- Clamps the outer ring of a 6004 bearing in an aluminium housing, so that the bearing locates the shaft.
- Datum: the bearing's rear face, z = 0, pointing away from the housing.
- Bearing: 42 outside; its seal and inner ring must stay free, so nothing may touch it inside 37.
- Housing: its boss ends at z = -0.15 and has four M2.5 threads, 7 deep, at radius 24.5, every 90°.
- A rotor ring turns close by: its flat face is at z = 2.7, and its rim surrounds this space with a bore of 61.
- Axial load: 147 N.
- Greasy, warm, enclosed.
- 50,000 a year.

Only 2.7 mm separates the bearing from a turning face, so screw heads must not stand out. A flat steel ring 2 mm thick leaves 0.7 mm of air. It is thick enough to sink the M2.5 heads, whose countersinks take 1.35 of it.

It is pierced, countersunk and blanked from DC01 in one die, then tumbled and zinc plated.

The bore is 37, so the ring bears only on the outer race, over about 2 mm of radius inside its chamfer. The outside is 59, which clears the rim by 1 mm a side and leaves 2.2 mm of metal outside each countersink.

Since the bearing stands 0.15 above the boss, tightening the screws bends the ring slightly onto the race and keeps it clamped. The axial load adds only 147 / 4 = 37 N per screw.

The model, in build123d:

```python
"""Bearing retainer."""

from build123d import *

CLEAR = {2.5: 2.9, 3: 3.4, 4: 4.5}
FRONT_SHOULDER_D = 37
RETAINER_D = 59
RETAINER_T = 2
RETAINER_SCREW_R = 24.5
SUNK_HEAD_D = 5.6


def tube(outside, bore, length):
    with BuildPart() as ring:
        with BuildSketch():
            Circle(outside / 2)
            Circle(bore / 2, mode=Mode.SUBTRACT)
        extrude(amount=length)
    return ring.part


with BuildPart() as retainer:
    add(tube(RETAINER_D, FRONT_SHOULDER_D, RETAINER_T))
    with Locations((0, 0, RETAINER_T)), PolarLocations(RETAINER_SCREW_R, 4, 45):
        CounterSinkHole(CLEAR[2.5] / 2, SUNK_HEAD_D / 2, counter_sink_angle=90)

result = retainer.part
```
